- The male half of the trade's standard alignment coupling. One leg has it at hip, knee and ankle.
- Datum: the neck plane, where the flanks start.
- Above it, four flanks lean out by 14° from a 12.5 mm square, 11 mm high. M8 set screws press square on them, 6.5 mm up.
- Below it, a dome of 22 mm radius seats the receiver, which touches it 13 to 16 mm from the axis.
- The host's flat face lies 6.5 mm under the neck plane, less a 0.3 mm shim that is peeled to turn the flanks square. Its hole is tapped M20 × 1, at least 10.8 mm deep at knee and ankle. At the hip it goes right through a 9 mm floor, and a damper moves about 1 mm beyond that.
- At the hip, a slim ball-ended key must pass slantwise through the middle.
- Load: 1,200 N with about 150 N m.
- 450 a year.

Hard set screws bite into the flanks, so I choose stainless 420, hardened and tempered tough. The body is turned, then the flanks are milled from four sides.

The dome should carry the bending. Its contact lies about 14.5 mm from the axis, so 150 N m pull the neck with some 10 kN. The flanks run into the base on a 2.5 mm radius, which leaves the neck 13.9 mm square at its narrowest. Less the 6 mm bore that is 165 mm², or 63 MPa. The screws add bending, which the load test must cover.

The dome widens to a 33 mm flange with four flats, 30 mm apart. A spanner draws it down on its shim with 100 N m, so the flange takes the moment and the thread only holds it there. The M20 stub is 9.3 mm long and fits the shallowest host, the hip: over the full shim it ends flush with the 9 mm floor, and with the shim peeled it stands at most 0.3 mm proud, still clear of the damper. A 12 mm hollow in it gives the key room to slant.

CAD program (CadQuery, mm):

```python
"""Pyramid."""

import cadquery as cq
from math import radians, sqrt, tan

FINE = 1

PYRAMID_NECK, PYRAMID_H, PYRAMID_FLANK, PYRAMID_CORNERS = 12.5, 11, 14, 22
PYRAMID_ROOT = 2.5
DOME_R, DOME_D, DOME_H, DOME_FLATS = 22, 33, 6.2, 30
DOME_CENTRE = -sqrt(DOME_R**2 - PYRAMID_CORNERS**2 / 4)
PYRAMID_THREAD, PYRAMID_STUB = 20, 9.3  # the dome's flange, drawn tight by its flats with 100 N m, takes the bending
PYRAMID_BORE, PYRAMID_HOLLOW = 6, (12, 10)  # at the hip a ball-end key slants through these to set the damper
RECEIVER_BORE = 25


def threaded(d, tip, shoulder, pitch):
    """(radius, z) corners of an outside thread from its chamfered tip up to the relief at its shoulder."""
    end = shoulder - 1.6 * pitch
    relief = d / 2 - 0.65 * pitch
    return [
        (d / 2 - 0.6 * pitch, tip),
        (d / 2, tip + 0.6 * pitch),
        (d / 2, end),
        (relief, end),
        (relief, shoulder),
    ]


def on_dome(d):
    return (d / 2, DOME_CENTRE + sqrt(DOME_R**2 - d**2 / 4))


foot, tip = -DOME_H - PYRAMID_STUB, PYRAMID_NECK / 2 + PYRAMID_H * tan(radians(PYRAMID_FLANK))

pyramid = (
    cq.Workplane("XZ")
    .polyline(
        [
            on_dome(PYRAMID_CORNERS),
            (PYRAMID_CORNERS / 2, PYRAMID_H),
            (0, PYRAMID_H),
            (0, foot),
            *threaded(PYRAMID_THREAD, foot, -DOME_H, FINE),
            (DOME_D / 2, -DOME_H),
            on_dome(DOME_D),
        ]
    )
    .threePointArc(on_dome(RECEIVER_BORE), on_dome(PYRAMID_CORNERS))
    .close()
    .revolve(360, (0, 0), (0, 1))
)

flank = (
    cq.Workplane("XZ")
    .polyline([(PYRAMID_NECK / 2, 0), (DOME_D, 0), (DOME_D, PYRAMID_H), (tip, PYRAMID_H)])
    .close()
    .extrude(DOME_D, both=True)
    .edges("|Y")
    .edges("<X")
    .fillet(PYRAMID_ROOT)
)
for k in range(4):
    pyramid = pyramid.cut(flank.rotate((0, 0, 0), (0, 0, 1), 90 * k))

flats = (
    cq.Workplane("XY", origin=(0, 0, foot))
    .rect(DOME_FLATS, DOME_FLATS)
    .extrude(PYRAMID_H - foot)
    .rotate((0, 0, 0), (0, 0, 1), 45)
)
pyramid = pyramid.intersect(flats)

bore = cq.Workplane("XY", origin=(0, 0, foot)).circle(PYRAMID_BORE / 2).extrude(PYRAMID_H - foot)

# a 140 degree drill point ends the hollow
hollow_d, hollow_depth = PYRAMID_HOLLOW
hollow = (
    cq.Workplane("XZ", origin=(0, 0, foot))
    .polyline(
        [
            (0, 0),
            (hollow_d / 2, 0),
            (hollow_d / 2, hollow_depth),
            (0, hollow_depth + hollow_d / 2 * tan(radians(20))),
        ]
    )
    .close()
    .revolve(360, (0, 0), (0, 1))
)

result = pyramid.cut(bore).cut(hollow)
```
